- Front cover of a small robot's sensor head. It holds the ranger's board in its housing and closes the mast below.
- Datum: the middle between the ranger's two cans, on the housing's front rim.
- Cans: 16 mm across, 21.5 mm apart, 12 mm long; they look out through the cover.
- Board: 40 × 18 mm, centred on the datum. It rests on ledges in the housing, its face level with the rim, with over 1 mm of play all round.
- Four solder joints, 1.2 mm high, stand on the board in a row 9.4 mm long overall, 7.7 mm above the datum.
- Housing: 47.5 × 23.6 mm outside, corners of 4 mm radius, with ears 58.5 × 12 mm overall, their corners of 2.5 mm radius. Pilot holes for 2.9 mm tapping screws, 52.5 mm apart.
- Mast: 10.5 mm wide, open down to a solid foot that begins 22.1 mm below the datum and stands 2 mm proud of the rim.
- The housing is moulded in black ABS. Indoors, 1,500 a year.

Everything that this cover does lies in one plane, so it is milled from black ABS sheet, the housing's own material. A laser would melt the edges and give off harmful fumes. A 2 mm cutter makes the window's corners and leaves 1 mm radii where ears and mast meet the housing, which do no harm. At 2 mm it ends flush with the foot below it.

The outline follows housing, ears and mast, and stops 0.1 mm above the foot. One piece therefore closes both, and the mast's open channel doesn't show.

The can openings are 16.5 mm, 0.25 mm clear all round. The screw holes are 3.2 mm for 2.9 mm screws, only 0.15 mm clear all round, so the screws place the plate. The board can shift in the housing, and the openings centre its cans to within 0.25 mm.

The solder joints would keep the plate off the board. A window of 15 × 8.5 mm clears them. It runs into both can openings and leaves a bar of 2.3 mm above it and a narrow web between the cans below. The plate lies on the board round the cans and keeps it on its ledges. Board and rim are level, so it doesn't clamp the board: one that is 0.1 mm too thin has 0.1 mm of play.

The part in CadQuery (millimetres):

```python
"""Face plate. A flat plate that closes head and mast; the window between the eyes clears the sonar's solder joints.

The origin is at the underside of the mast's foot, 27 mm below the brief's datum and 3 mm behind it.
X runs across, Y up and Z forward.
"""

import cadquery as cq

m3_close = 3.2
head_w = 47.5
head_h = 23.6
head_r = 4
head_d = 10
head_y = 27
face_t = 2
lug_span, lug_h, lug_r, lug_pitch = 58.5, 12, 2.5, 52.5
mast_w, foot_h = 10.5, 4.9
eye_d = 16
eye_play = 0.5
eye_pitch = 21.5
pin_window = (15, 8.5)
sonar_h = 18
seam_z = head_d / 2 - face_t
foot = foot_h + 0.1

head = (
    cq.Workplane("XY", origin=(0, head_y, seam_z))
    .rect(head_w, head_h)
    .extrude(face_t)
    .edges("|Z")
    .fillet(head_r)
)
mast = cq.Workplane("XY", origin=(0, foot, seam_z)).box(
    mast_w, head_y - foot, face_t, centered=(True, False, False)
)
lugs = (
    cq.Workplane("XY", origin=(0, head_y, seam_z))
    .rect(lug_span, lug_h)
    .extrude(face_t)
    .edges("|Z")
    .fillet(lug_r)
)
window = (
    cq.Workplane("XY", origin=(0, head_y + sonar_h / 2 + 0.5 - pin_window[1] / 2, seam_z))
    .rect(*pin_window)
    .extrude(face_t)
    .edges("|Z")
    .fillet(1)
)

face = (
    head.union(mast)
    .union(lugs)
    .faces(">Z")
    .workplane(origin=(0, head_y, 0))
    .rarray(lug_pitch, 1, 2, 1)
    .hole(m3_close)
    .rarray(eye_pitch, 1, 2, 1)
    .hole(eye_d + eye_play)
    .cut(window)
)

result = face
```
